Keeps the battery plug fixed at a quadcopter's tail while the pack is plugged in and pulled off.

- Datum: midway between two round posts, on the lower plate; y positive is rearward, mm.
- Posts: 5 across, at x ±12, between plates 15 apart. The upper plate goes on last.
- Plug: XT60, 15.7 wide, 16 long, 8.1 high, opening rearward, wires soldered at its front. A recess 9 x 5 and 0.6 deep lies in its underside.
- Pull: 45 N rearward.
- A battery strap 20 x 1.5 crosses on the lower plate, centred at y -15.4.
- One nylon cable tie, 2.5 x 1, head 5 x 4.7 x 3.6, may be used.
- 300 a year.

Nothing needs screws here: two sleeves with 5.2 bores slide over the posts, and the plates shut them in at 14.8 tall. The posts take 22.5 N each.

The seat is open to the rear, so something must catch the plug. A rib 8.6 wide and 0.6 high stands in its recess and sees 45 / (8.6 x 0.6) = 8.7 MPa, which PETG bears. A rib that low works only while the plug stays down, so the tie wraps plug and seat together. The tie's head has room at the side. A window in the wall lets the tail out to be pulled tight and cut.

The cradle ahead of the posts starts 2.5 above the plate, so the strap passes under it. A notch in its front wall clears the soldered ends. It is printed upright, with support under the cradle.

The model, in CadQuery:

```python
"""Plug holder. Slid over the tail posts and shut in by the plates. A rib in the plug's grip recess takes the pull, and a tie holds the plug down on it."""

import cadquery as cq

GAP = 15  # clear height between the plates
PRINT_PLAY = 0.2
LEAD_IN = 0.4
TAIL_POST = (12, 53.4)
STRAP_ROOM = 2.5
BODY_POST_D = 5
SLEEVE_BORE = BODY_POST_D + 0.2  # a printed sleeve is pushed over its post by hand
SLEEVE_H = GAP - PRINT_PLAY  # shut in between the plates, which clamp the post and not the plastic
TIE_HEAD = (5, 4.7, 3.6)
PLUG = (15.7, 16, 8.1)  # XT60 male
PLUG_PITCH = 7.2
PLUG_GRIP = (9, 5, 0.6)
PLUG_CUP_D = 4.4
HOLDER_R, HOLDER_REAR, HOLDER_H = 4, 5.5, 12
HOLDER_WALL, HOLDER_SEAT, PLUG_TIE_Y = 1.6, 5.4, -7
PLUG_Y, PLUG_Z = HOLDER_REAR - PLUG[1] / 2, HOLDER_SEAT + PLUG[2] / 2
PLUG_TIE_Z, TIE_WINDOW_H = PLUG_Z - HOLDER_WALL / 2, 3.5  # the middle of the tie's head, and the window before it

UP = (True, True, False)

room = [size + 2 * PRINT_PLAY for size in PLUG]
nose, tie_way = PLUG_Y - room[1] / 2, room[0] + 2 * TIE_HEAD[2]
posts = [(-TAIL_POST[0], 0), (TAIL_POST[0], 0)]

wings = (
    cq.Workplane("XY")
    .box(2 * (TAIL_POST[0] + HOLDER_R), HOLDER_REAR + HOLDER_R, HOLDER_H, centered=UP)
    .edges("|Z")
    .fillet(HOLDER_R)
    .translate((0, (HOLDER_REAR - HOLDER_R) / 2, 0))
)
cradle_depth = HOLDER_WALL - nose
cradle = (
    cq.Workplane("XY")
    .box(tie_way + 2 * HOLDER_WALL, cradle_depth, HOLDER_H - STRAP_ROOM, centered=UP)
    .edges("|Z and <Y")
    .fillet(1)
    .translate((0, -cradle_depth / 2, STRAP_ROOM))  # the rear strap runs under the cradle
)
sleeves = cq.Workplane("XY").pushPoints(posts).circle(HOLDER_R).extrude(SLEEVE_H)
holder = (
    wings.union(cradle)
    .union(sleeves)
    .faces("<Z")
    .workplane(origin=(0, 0, 0))
    .pushPoints(posts)
    .cskHole(SLEEVE_BORE, SLEEVE_BORE + 2 * LEAD_IN, 90)
)

seat = cq.Workplane("XY", origin=(0, PLUG_Y, HOLDER_SEAT))
holder = holder.cut(seat.box(room[0], room[1], GAP, centered=UP)).union(
    seat.box(PLUG_GRIP[0] - 2 * PRINT_PLAY, PLUG_GRIP[1] - 2 * PRINT_PLAY, PLUG_GRIP[2], centered=UP)
)

# leads the plug in
mouth = (room[0] + 2 * LEAD_IN, room[1] + 2 * LEAD_IN)
lead_in = (
    cq.Workplane("XY", origin=(0, PLUG_Y, HOLDER_H - LEAD_IN))
    .rect(room[0], room[1])
    .workplane(offset=LEAD_IN)
    .rect(*mouth)
    .loft(ruled=True)
)
above = cq.Workplane("XY", origin=(0, PLUG_Y, HOLDER_H)).box(*mouth, GAP, centered=UP)
holder = holder.cut(lead_in).cut(above)

# notch for the solder cups
notch = cq.Workplane("XY", origin=(0, nose, PLUG_Z - PLUG_CUP_D / 2 - 2 * PRINT_PLAY)).box(
    PLUG_PITCH + PLUG_CUP_D + 4 * PRINT_PLAY, 4 * HOLDER_WALL, GAP, centered=UP
)
holder = holder.cut(notch)

# the tie's way round the seat, with room for its head at the side
tie_w = TIE_HEAD[1] + 2 * PRINT_PLAY
window_l = tie_way / 2 + HOLDER_WALL
tie = (
    cq.Workplane("XY")
    .box(tie_way, tie_w, HOLDER_H, centered=UP)
    .cut(
        cq.Workplane("XY", origin=(0, 0, HOLDER_SEAT - HOLDER_WALL)).box(PLUG[0], tie_w, HOLDER_H, centered=UP)
    )
    # the tie's tail leaves through the wall, and is pulled tight and cut outside it
    .union(cq.Workplane("XY", origin=(-window_l / 2, 0, PLUG_TIE_Z)).box(window_l, tie_w, TIE_WINDOW_H))
    .translate((0, PLUG_TIE_Y, 0))
)

result = holder.cut(tie)
```
